Design the bell crank that turns a gripper's piston stroke into jaw travel. Origin at its pivot, mm, Z up.

- Pivot: fixed 5.02 shaft, in a pocket 6 wide.
- Drive: a 3 mm roller 16.5 to one side, rising from Z −11 to +4. A second lever, facing this one, shares the roller inside a 6 mm slit, so each gets half the width.
- Output: a jaw pocket 6 long and 7.2 wide, its walls from Z 11.8 to 18. It moves from 5.5 on the roller's side to 5.5 beyond the pivot. The window below it is 17.6 × 6.4.
- Room near the roller: slit floor 5.7 below its centre; outside the 12 mm rod, a pocket floor arched at R 40, lowest at Z −15 on the roller's line; roof at Z 8.7.
- Load: 333 N from the roller, downward at its lowest position, and about as much upward. 10 million cycles.
- 6,000 a year.

Three thicknesses, a fork and a round tip would take long to mill 6,000 times a year, so the lever is moulded in 420 and hardened. The parting lies at the fork's inner face, with 0.5° of draft each way. Bore, slot and tip get 0.15 mm of stock for finishing.

The slot passes 2.5 mm below the pivot. It then rocks from 26° below level to 22° above, where a slot aimed at the pivot would reach 34° and push the roller sideways harder. That swing and the 11 mm of travel fix the upper arm at 13.4 mm.

The fork can be only 2.8 mm thick, so its strength is in its depth: 3.75 mm at the root of the lower prong and 2.95 at the upper. The fatigue life there needs an endurance test. The 5.9 mm tip has 0.1 mm of play in the jaw.

CAD program (build123d, mm):

```python
"""Lever, drawn lying flat with its slot level: the pivot runs along Z, and the brief's Z is Y here. NEEDLE_Z and SHAFT_Z are heights from the gripper's base."""

import math
from build123d import *

EDGE = 0.3
PISTON_STROKE = 15
NEEDLE_D = 3
NEEDLE_Z = 59.5
JAW_STROKE = 11
SHAFT_X = 16.5
SHAFT_Z = 70.5
LEVER_BORE = 5.05
FORK_OFFSET = 2.5  # the fork's slot passes below the shaft, so that it rocks almost evenly about level and pushes the rod aside less
FORK_DROP, FORK_RISE = [abs(math.degrees(math.atan2(rise, SHAFT_X) + math.asin(FORK_OFFSET / math.hypot(rise, SHAFT_X))))
                        for rise in (NEEDLE_Z - SHAFT_Z, NEEDLE_Z + PISTON_STROKE - SHAFT_Z)]  # the slot's slope, jaws closed and open
SWING = FORK_DROP + FORK_RISE
TIP_ARM = JAW_STROKE / 2 / math.sin(math.radians(SWING / 2))  # the upper arm swings evenly about upright
TIP_ANGLE = 90 + SWING / 2 - FORK_DROP  # of the upper arm from +X, with the forked arm along -X
LEVER_T, HUB_R, HUB_REACH, GATE_X = 5.8, 4.5, 9, 4.3
FORK_ARM, FORK_ROOT, FORK_WAIST, FORK_ARM_T, FORK_SLOT = 21.2, 16.1, 8, 2.8, NEEDLE_D + 0.1
UPPER_PRONG, UPPER_PRONG_ROOT, LOWER_PRONG, LOWER_PRONG_ROOT = 2.7, 4.5, 4.3, 5.3  # their outer edges, from the slot's middle
TIP_D, TIP_T, NECK_W, LEVER_R, LEVER_DRAFT = 5.9, 4, 3.3, 0.6, 0.5
LEVER_STOCK, TIP_CUTTER, TIP_WRAP = 0.15, 3, 120  # the moulding is finished in bore and fork, and so far round its tip each way
TIP_CENTRE = Vector(TIP_ARM, 0).rotate(Axis.Z, TIP_ANGLE)
PARTING_Z = FORK_ARM_T - LEVER_T / 2  # the fork's inner face
SIDES = (1, -1)


def facing(normal, *points):
    """Places on a face whose outward normal is given."""
    return Locations(*[Plane(point, z_dir=normal).location for point in points])


def corners(face):
    """The vertices at which a face's outline has a kink."""
    def kinked(vertex):
        at = Vector(vertex)
        a, b = [edge % end for edge in face.edges() for end in (0, 1) if (edge @ end - at).length < 1e-5]
        return a.cross(b).length > 0.05
    return [vertex for vertex in face.outer_wire().vertices() if kinked(vertex)]


def lever_blank():
    """A bell crank about Z, as moulded. The forked arm is half as thick, so that both levers lie on one needle roller."""
    tip = TIP_D + 2 * LEVER_STOCK
    neck = TIP_ARM - math.sqrt(tip**2 - NECK_W**2) / 2
    upper, lower = UPPER_PRONG_ROOT - FORK_OFFSET, -LOWER_PRONG_ROOT - FORK_OFFSET
    with BuildPart(mode=Mode.PRIVATE) as lever:
        with BuildSketch(Plane.XY.offset(PARTING_Z), mode=Mode.PRIVATE) as outline:
            Circle(HUB_R)
            Polygon((0, -HUB_R), (0, HUB_R), (-FORK_WAIST, upper), (-FORK_ROOT, upper), (-FORK_ARM, UPPER_PRONG - FORK_OFFSET),
                    (-FORK_ARM, -LOWER_PRONG - FORK_OFFSET), (-FORK_ROOT, lower), (-FORK_WAIST, -HUB_R),
                    align=None)  # the upper prong opens the jaw, the lower one closes it
            with Locations((-FORK_ARM, -FORK_OFFSET)):
                SlotCenterToCenter(2 * (FORK_ARM - FORK_ROOT), FORK_SLOT - 2 * LEVER_STOCK, mode=Mode.SUBTRACT)
            with Locations(Rot(Z=TIP_ANGLE)):
                lean = math.atan2(NECK_W / 2, neck) + math.acos(HUB_R / math.hypot(neck, NECK_W / 2))
                root = (HUB_R * math.cos(lean), HUB_R * math.sin(lean))  # the flanks are tangent to the hub
                Polygon((root[0], -root[1]), (neck, -NECK_W / 2), (neck, NECK_W / 2), root, align=None)
                with Locations((TIP_ARM, 0)):
                    Circle(tip / 2)
            with Locations((GATE_X, 0)):  # a flat for the gate
                Rectangle(HUB_R, 2 * HUB_R, align=(Align.MIN, Align.CENTER), mode=Mode.SUBTRACT)
            fillet(corners(outline.face()), LEVER_R)
        for height in (LEVER_T - FORK_ARM_T, -FORK_ARM_T):  # drafted both ways from the parting
            half = extrude(outline.sketch, amount=height, mode=Mode.PRIVATE).solid()
            parting = Plane((0, 0, PARTING_Z), z_dir=(0, 0, height))
            add(half.draft(half.faces().sort_by(Axis.Z)[1:-1], parting, LEVER_DRAFT))
        with BuildSketch(Plane.XZ):  # thinned fork
            with Locations((-HUB_REACH, PARTING_Z)):
                RectangleRounded(FORK_ARM, LEVER_T, LEVER_R, align=(Align.MAX, Align.MIN))
        extrude(amount=FORK_ROOT, both=True, mode=Mode.SUBTRACT)
        with BuildSketch(Plane.XZ.rotated((0, 0, TIP_ANGLE))):  # thinned tip
            with Locations(*[(HUB_REACH, side * (TIP_T + LEVER_T) / 2) for side in SIDES]):
                RectangleRounded(TIP_ARM, LEVER_T, LEVER_R, align=(Align.MIN, Align.CENTER))
        extrude(amount=HUB_R, both=True, mode=Mode.SUBTRACT)
        for side in SIDES:
            with facing((0, 0, side), (0, 0, side * LEVER_T / 2)):
                CounterSinkHole(LEVER_BORE / 2 - LEVER_STOCK, LEVER_BORE / 2 + EDGE, LEVER_T / 2, 90)
    return lever.part


with BuildPart() as lever:
    add(lever_blank())
    with BuildSketch():  # the faces that run: bore, fork and tip
        Circle(LEVER_BORE / 2)
        with Locations((-FORK_ARM, -FORK_OFFSET)):
            SlotCenterToCenter(2 * (FORK_ARM - FORK_ROOT), FORK_SLOT)
        with BuildLine(mode=Mode.PRIVATE) as path:
            CenterArc(TIP_CENTRE, (TIP_D + TIP_CUTTER) / 2, TIP_ANGLE - TIP_WRAP, 2 * TIP_WRAP)
        SlotArc(path.wire(), TIP_CUTTER)
    extrude(amount=LEVER_T / 2, both=True, mode=Mode.SUBTRACT)

result = lever.part
```
